We need landing gear for a 153 g quadcopter (payload included): one piece for the left side and the same piece, turned round, for the right. That is 200,000 a year.

Datum: the point on the floor midway between the four mounts, x sideways, y along the craft. The belly has flat pads at z = 44.5. Each side has two sockets at x = 28, y = ±32, 4.6 mm wide at the mouth, 4.5 mm at the top, 6 mm deep and open above, and two pilots for 1.7 x 6 mm screws at x = 22.8, y = ±32. A camera hangs in the middle, 23 mm wide and down to z = 20.5, and its view forward should stay open.

It lands on lawns and paving. The worst case is a 1 m fall onto one side, about 1.5 J. It must not tip over easily on rough grass.

A fall onto one side asks for a piece that bends and comes back, so I choose PA6, injection moulded. Whether it takes the full 1.5 J has to be tested.

Each skid is one bent rod, 5.2 mm thick: two legs and a rail. The legs splay from x = 28 at the belly to x = 46 at the floor, which sets the rails 92 mm apart for stability and keeps them well clear of the camera. They also rake fore and aft, and leave the rail straight for 85 mm.

A solid rod would be heavy and slow to cool. A shallow flute runs along the inner side, and a 76 x 2.7 mm slot hollows the rail, leaving 1.6 mm at its outer face.

Each leg ends in a 2.4 mm tab. A 4.4 mm peg, 6 mm long, takes the sideways load in the socket, and the single screw beside it holds the tab up. That is more than the skid's own weight: the floor pushes up at x = 46, about 15 mm outside the tab's outer edge, and the screw sits about 8 mm inside that edge, so a level landing pulls it with about twice the load on its leg (15 / 8 = 1.9). The fall test must also show that the screws stay in their pilots.

The model, in CadQuery:

```python
"""Skid."""

import math
import cadquery as cq

CLEARANCE = 1.9
SKID_TOP = 44.5
SKID_D = 5.2
LEG_X, LEG_Y, FOOT_X, FOOT_Y = 28, 32, 46, 51
KNEE, KNEE_BEND, FOOT_BEND = (36.5, 43, 17), 40, 5.5
SKID_PEG, SKID_SCREW_X, SKID_TAB = (4.4, 6), 22.8, 2.4
SKID_FLUTE, RAIL_CORE = 2.6, (76, 2.7)  # on the inner side


def tan(degrees):
    return math.tan(math.radians(degrees))


def rounded_rectangle(length, width, r):
    return cq.Sketch().rect(length, width).vertices().fillet(r)


def rib(plane, length, width, height, r, draft):
    """A drafted block from its root on the plane to its tip, with the given sizes at the tip."""
    grow = height * tan(draft)
    root = rounded_rectangle(length + 2 * grow, width + 2 * grow, r + grow)
    tip = rounded_rectangle(length, width, r).moved(cq.Location((0, 0, height)))
    return plane.placeSketch(root, tip).loft(ruled=True)


def bent(points, radii):
    """A line through points in space, with each corner rounded."""
    edges = []
    start = points[0]
    for a, corner, b, r in zip(points, points[1:], points[2:], radii):
        u, v = (corner - a).normalized(), (b - corner).normalized()
        cut = r * math.tan(u.getAngle(v) / 2)
        edges += [
            cq.Edge.makeLine(start, corner - u * cut),
            cq.Edge.makeTangentArc(corner - u * cut, u, corner + v * cut),
        ]
        start = corner + v * cut
    return cq.Wire.assembleEdges([*edges, cq.Edge.makeLine(start, points[-1])])


def skid_line():
    """The middle line of the skid on the +x side, from the top of one leg, along the rail, to the top of the other."""
    top, knee, foot = cq.Vector(LEG_X, LEG_Y, SKID_TOP), cq.Vector(*KNEE), cq.Vector(FOOT_X, FOOT_Y, SKID_D / 2)
    leg = [top + (top - knee).normalized() * 2, knee, foot]
    return bent(leg + [cq.Vector(p.x, -p.y, p.z) for p in leg[::-1]], (KNEE_BEND, FOOT_BEND, FOOT_BEND, KNEE_BEND))


def skid_rod(d):
    line = skid_line()
    start = cq.Plane(origin=line.startPoint(), normal=line.tangentAt(0))
    return cq.Workplane(start).circle(d / 2).sweep(line, transition="transformed")


# a shallow flute along the inner side, and a deep slot in the rail
flute = skid_rod(SKID_FLUTE).translate((-SKID_D / 2, 0, 0))
slot = rib(
    cq.Workplane("YZ", origin=(FOOT_X - SKID_D, 0, SKID_D / 2)),
    RAIL_CORE[0], RAIL_CORE[1], SKID_D + 1, r=1, draft=3,
)
above = cq.Workplane(origin=(0, 0, SKID_TOP)).box(200, 200, 20, centered=(True, True, False))

# each leg ends in a tab with a peg and a screw hole
tabs = (
    cq.Workplane(origin=(0, 0, SKID_TOP - SKID_TAB))
    .pushPoints([((LEG_X + SKID_SCREW_X) / 2, side * LEG_Y) for side in (-1, 1)])
    .slot2D(LEG_X - SKID_SCREW_X + SKID_PEG[0] + 0.4, SKID_PEG[0] + 0.4)
    .extrude(SKID_TAB)
)
pegs = (
    cq.Workplane(origin=(0, 0, SKID_TOP))
    .pushPoints([(LEG_X, side * LEG_Y) for side in (-1, 1)])
    .circle(SKID_PEG[0] / 2)
    .extrude(SKID_PEG[1])
    .faces(">Z")
    .edges()
    .chamfer(0.4)
)
screw_holes = (
    cq.Workplane(origin=(0, 0, SKID_TOP - SKID_TAB))
    .pushPoints([(SKID_SCREW_X, side * LEG_Y) for side in (-1, 1)])
    .circle(CLEARANCE / 2)
    .extrude(SKID_TAB)
)

result = (
    skid_rod(SKID_D)
    .cut(flute)
    .cut(slot)
    .cut(above)
    .union(tabs)
    .union(pegs)
    .cut(screw_holes)
)
```
